- Holds one rear axle bearing of a pipe cutting carriage in its side plate.
- All positions run from the plate's inner face, outward positive.
- Plate: hardened steel, 0 to +8 mm, bore 47 mm. Its rim lies 36.5 mm from the axle's centre. Four M5 threads go through it, evenly spaced, 29.5 mm from that centre and at 45° to the horizontal.
- Bearing: sealed 6004, 20 × 42 × 12 mm, from -3 to +9. Its outer ring needs a stop on the inboard side.
- Axle: 24 mm in diameter up to its shoulder at -3, then 20 mm.
- Wheel hub: turns with the axle, and its face is at +9.
- Hydraulic couplers pass at -11.5. On one side the head of a banjo bolt, 27 mm across flats, passes too, from -14 to -4. Its centre comes within 51.1 mm of the axle's, almost straight above it.
- Load: 4 kN radial, from the chain.
- Outdoor use, with mud and rain. 400 a year.

The bearing is wider than the plate, and the wheel hub leaves only 1 mm outside it. The housing therefore goes in from the inside, with its flange inboard. It is turned from C45 and zinc plated against the rain.

A 46.95 mm spigot fits the plate's bore and carries the 4 kN, so the screws only hold the flange on. The flange is 71 mm across, just inside the plate's rim, and 10 mm thick, which stays 1.5 mm clear of the couplers. Its rim clears the banjo bolt's head by 2.1 mm where a flat faces the axle, but by almost nothing at a corner, and a tightened bolt may stop at any angle. The flange as drawn therefore doesn't clear it safely. Its rim must be milled flat on top, midway between two screws and 33 mm from the centre, which leaves 2.4 mm even at a corner. Four M5 screws sit in counterbores 5.5 mm deep, so no head stands proud.

The pocket is 42 mm in diameter and 11.5 mm deep. The housing so ends 0.5 mm short of the turning hub. Behind the bearing a 36 mm recess, 1 mm deep, leaves only the outer ring touching. The 26 mm hole clears the axle by 1 mm all round.

CAD program (build123d, mm):

```python
"""Rear bearing housing. z runs outward along the axle from the carriage's middle; the plate's inner face is at z = 99."""

import math
from build123d import *

RUN = 0.05
EDGE = 0.5
CLEAR = {4: 4.5, 5: 5.5, 6: 6.6, 8: 8.4, 10: 11}
COUNTERBORE = {5: (9, 5.5), 6: (11, 6.5)}
BALL = {"3202": (15, 35, 15.9), "6004": (20, 42, 12)}  # bore, outside, width
PLATE_IN = 99
REAR_BEARING = 96
REAR_FLANGE_D, REAR_FLANGE_IN, REAR_PILOT, REAR_SCREW_R = 71, 89, 47, 29.5


def polar(r, angle):
    return r * math.cos(math.radians(angle)), r * math.sin(math.radians(angle))


def circle_of(count, r, start=45):
    return [polar(r, start + 360 * k / count) for k in range(count)]


def stepped(start, outside, inside=(), edge=EDGE, blends=()):
    """Half section of a turned piece. Each step is (diameter, end) or, for a cone, (diameter, end, diameter there).
    Each blend (diameter, station, radius) rounds a corner; the other outer corners are chamfered."""
    def trace(steps):
        points, z = [], start
        for d, end, *cone in steps:
            points += [Vector(d / 2, z), Vector((cone or [d])[0] / 2, end)]
            z = end
        return points

    ring = trace(outside) + trace(inside or [(0, outside[-1][1])])[::-1]
    ring = [p for k, p in enumerate(ring) if (p - ring[k - 1]).length > 1e-6]
    corners, radii = [], [(Vector(d / 2, z), r) for d, z, r in blends]
    for k, p in enumerate(ring):
        before, after = p - ring[k - 1], ring[(k + 1) % len(ring)] - p
        square = before.normalized().cross(after.normalized()).Z > 0.999 and all(p != corner for corner, _ in radii)
        if edge and square and p.X > 0 and min(before.length, after.length) > 1.9 * edge:
            corners += [p - before.normalized() * edge, p + after.normalized() * edge]
        else:
            corners.append(p)
    corners = [p for k, p in enumerate(corners) if (p - corners[k - 1]).length > 1e-6]
    with BuildSketch(Plane.XZ) as section:
        Polygon(*[(p.X, p.Y) for p in corners], align=None)
        for corner, r in radii:
            fillet(section.vertices().sort_by_distance(corner)[0], r)
    return section.sketch


def holes(places, d, start, end, plane=Plane.XY):
    """Plain round holes between two heights above a plane, as solids to subtract."""
    return [plane * Pos(x, y, min(start, end)) * Solid.make_cylinder(d / 2, abs(end - start)) for x, y in places]


def counterbored(places, d, face, through):
    wide, deep = COUNTERBORE[d]
    return holes(places, CLEAR[d], face, through) + holes(places, wide, face, face - math.copysign(deep, face - through))


REAR_SCREWS = circle_of(4, REAR_SCREW_R)

end = REAR_BEARING + BALL["6004"][2] - 0.5
with BuildPart() as housing:
    revolve(stepped(REAR_FLANGE_IN, [(REAR_FLANGE_D, PLATE_IN), (REAR_PILOT - RUN, end)], [(26, REAR_BEARING - 1), (36, REAR_BEARING), (BALL["6004"][1], end)]), Axis.Z)
    add(counterbored(REAR_SCREWS, 5, REAR_FLANGE_IN, PLATE_IN), mode=Mode.SUBTRACT)

result = housing.part
```
